The hub seats a centrifuge's rotor on its drive and lets the user lift it off. Heights are from the wide end of the drive's cone.

- Cone: 40° included, 24 mm across at the wide end and 16 mm long, on a 24 mm barrel; above it an M10 stud up to 32 mm.
- A 3 mm drive pin, 35 mm long, crosses the barrel at −4 mm.
- Rotor plate: 5 mm thick, underside at 16 mm, with an 18 mm centre hole and four countersunk M3 holes on a 27 mm circle for 12 mm screws. A 2 mm washer and the nut press on it.
- The user drops the rotor on at any angle. It must find the drive by itself, and the nut must not start if it has not.
- 0.6 N m either way, 3,500 rpm; nut at 4 N m.
- A fixed collar of 25 mm radius surrounds the lower end, and the shaft sways. The motor's face is at −19 mm.
- Ethanol, spilled samples. 2,000 a year.

At 38 mm across the hub is lightly stressed, so I turn it from 6061-T6 aluminium. Seat and spigot are turned, which keeps plate and cone on one axis. The spigot is 18 mm across and 3.5 mm high, lower than the plate, so the washer presses on the plate alone.

Three slots cross the underside, 3.2 mm wide and 11 mm deep, and give the pin a place every 60°. The pin's top stays 1 mm short of the slot's end, so the cone alone sets the height. At a radius of 15 mm, 0.6 N m puts only 20 N on each pin end.

Ramps at 45°, 7.5 mm high, lead the pin into the nearest slot. They meet in crests. A hub resting on a crest stands 9.6 mm high, and the stud has only 9 mm above the washer, so the nut cannot start.

The four M3 threads stop 8.5 mm deep, their pilot holes at 10.5 mm, which leaves about 2 mm of wall to the tapered bore.

The part in build123d (millimetres):

```python
"""Rotor hub. z = 0 is its underside, 12.5 mm below the wide end of the drive's cone; CONE_Z (the barrel's foot) and STAR_Z (the plate's underside) are heights above the bench.
Ramps turn the drive pin into the nearest slot. On a crest between them the rotor stands too high for the nut to start."""

from math import cos, radians, sin, tan
from build123d import *

ON_FLOOR = (Align.CENTER, Align.CENTER, Align.MIN)


def polar(r, angle):
    return r * cos(radians(angle)), r * sin(radians(angle))


CONE_Z = 103
CONE_D = 24
CONE_BODY = 17
CONE_ANGLE = 40
STUD_D = 10
STAR_Z = 136
HUB_D, HUB_H, SPIGOT_D, SPIGOT_H, HUB_BORE = 38, 28.5, 18, 3.5, (CONE_D + 1, STUD_D + 1.5)
HUB_Z, DRIVE_SLOTS, DRIVE_SLOT, RAMP_H = STAR_Z - HUB_H, 3, (3.2, 11), 7.5
HUB_SCREWS, HUB_TAP = [polar(13.5, a) for a in range(45, 360, 90)], (8.5, 10.5)


def turned(*points, round_at=(), radius=1):
    """A solid of revolution about z, from its (r, z) outline."""
    with BuildPart() as p:
        with BuildSketch(Plane.XZ) as s:
            Polygon(*points)
            if round_at:
                fillet([s.vertices().sort_by_distance(points[k])[0] for k in round_at], radius)
        revolve()
    return p.part


def holes(places, d, plane=Plane.XY, depth=400):
    """Holes from a plane, along its normal."""
    with Locations(plane), Locations(*places):
        Cylinder(d / 2, depth, align=ON_FLOOR, mode=Mode.SUBTRACT)


def level(z):
    return Plane.XY.offset(z)


def hub_seat(d):
    """The point of the hub's cone that is d across."""
    return d / 2, CONE_Z + CONE_BODY - HUB_Z + (CONE_D - d) / 2 / tan(radians(CONE_ANGLE / 2))


r, s, top, (wide, narrow) = HUB_D / 2, SPIGOT_D / 2 - 0.01, HUB_H + SPIGOT_H, HUB_BORE
half, deep = DRIVE_SLOT[0] / 2, DRIVE_SLOT[1]
with BuildPart() as p:
    add(turned((wide / 2, 0), (r - 0.5, 0), (r, 0.5), (r, HUB_H), (s, HUB_H), (s, top - 0.5), (s - 0.5, top), (narrow / 2, top), hub_seat(narrow), hub_seat(wide)))
    for k in range(DRIVE_SLOTS):
        with BuildSketch(Plane.YZ.rotated((0, 0, k * 180 / DRIVE_SLOTS))):
            Polygon((-half - RAMP_H, 0), (half + RAMP_H, 0), (half, RAMP_H), (half, deep), (-half, deep), (-half, RAMP_H))
        extrude(amount=HUB_D, both=True, mode=Mode.SUBTRACT)
    for d, depth in zip((3, 2.5), HUB_TAP):
        holes(HUB_SCREWS, d, level(HUB_H - depth))

result = p.part
```
